A quadcopter's deck runs far ahead of the plate 35 mm below it, and its nose needs support from that plate, with M3 screws from above and below at (±19, -56.5); the datum is the lower plate's top at the aircraft's centre, y pointing aft. A sprung 226 g camera gimbal hangs from the nose, and in a 7 g shock the brace must catch it after 2 to 3 mm by screw heads 5.7 mm across, whose undersides are 21.35 mm up at (±24, -112) and (±19, -98). The brace must clear the plate that these screws hold, 23 to 25 mm up and ahead of y = -93, a 33 mm round housing at (0, -115), a 28 mm wide board under the deck at y = -89 to -51, and an arm that swings about (0, -115), 6 mm up out to a radius of 33 mm and down at the datum by 48 mm; 150 are needed a year.

One piece has to be two posts, a bracket for the deck and a catch for the gimbal. Printing it in PA12 powder makes that shape without tooling.

Two 9 mm posts, bored 4 mm for M3 inserts, fill the 35 mm height. From each, a 4 mm rib reaches forward under the deck to y = -90, and a finger runs on to y = -117. The ribs start 18.5 mm from the centre line, clear of the board and the housing, and their lower edge rises steeply ahead of the posts to clear the swinging arm.

The fingers' tops are 19 mm up, so the screw heads land after 2.35 mm. The shock is 0.226 x 9.81 x 7 = 15.5 N, or 7.8 N a finger, but the gimbal gathers speed over the gap and strikes harder. Loaded 22 mm out, a finger 4 mm wide and 7.8 mm deep, in PA12 with a modulus of 1700 MPa, has a stiffness of 76 N/mm. If it alone gives, it stops its half with 7.8 + √(7.8² + 2 x 76 x 7.8 x 2.35) = 61 N. That makes 61 x 22 / 41 = 33 MPa at its root, under PA12's strength of about 48 MPa.

Two windows lighten each rib, and a 4 mm square bar ties the two sides together.

The model, in CadQuery:

```python
"""Nose brace. Two posts, each with a rib that reaches forward under the deck, and a bar between them."""

import cadquery as cq

BAY = 35


def both(*points):
    """Points on either side of the centre line."""
    return [(side * x, y) for x, y in points for side in (1, -1)]


NOSE_POST = (19, -56.5)
BRACE_POST_D, BRACE_X, BRACE_T, BRACE_INSERT = 9, 18.5, 4, (4, 6)
BRACE_RIB = [(-58, 0), (-61.5, 0), (-72, 10, 8), (-117, 13, 1.5), (-117, 19, 1.5), (-90, 19, 2), (-90, BAY), (-58, BAY)]
BRACE_WINDOWS = [[(-64, 12, 1.5), (-64, 30.5, 1.5), (-82, 30.5, 1.5)], [(-71, 14.5, 1.5), (-86, 15.5, 1.5), (-86, 29, 1.5)]]
BRACE_BAR = (-63, 11, 4)  # y, height, thickness


def plate(corners):
    """A plate as thick as the rib, through corners (y, z) or (y, z, radius)."""
    body = (
        cq.Workplane("YZ", origin=(BRACE_X, 0, 0))
        .polyline([c[:2] for c in corners])
        .close()
        .extrude(BRACE_T)
    )
    for y, z, radius in (c for c in corners if len(c) > 2):
        corner = cq.selectors.NearestToPointSelector((BRACE_X + BRACE_T / 2, y, z))
        body = body.edges("|X").edges(corner).fillet(radius)
    return body


rib = plate(BRACE_RIB)
for window in BRACE_WINDOWS:
    rib = rib.cut(plate(window))

y, z, thickness = BRACE_BAR
bar = cq.Workplane("XY", origin=(0, y, z - thickness / 2)).box(2 * BRACE_X + BRACE_T, thickness, thickness)

posts = cq.Workplane("XY").pushPoints(both(NOSE_POST)).circle(BRACE_POST_D / 2).extrude(BAY)
holes = cq.Workplane("XY").pushPoints(both(NOSE_POST)).circle(BRACE_INSERT[0] / 2).extrude(BAY)

result = rib.union(rib.mirror("YZ")).union(bar).union(posts).cut(holes)
```
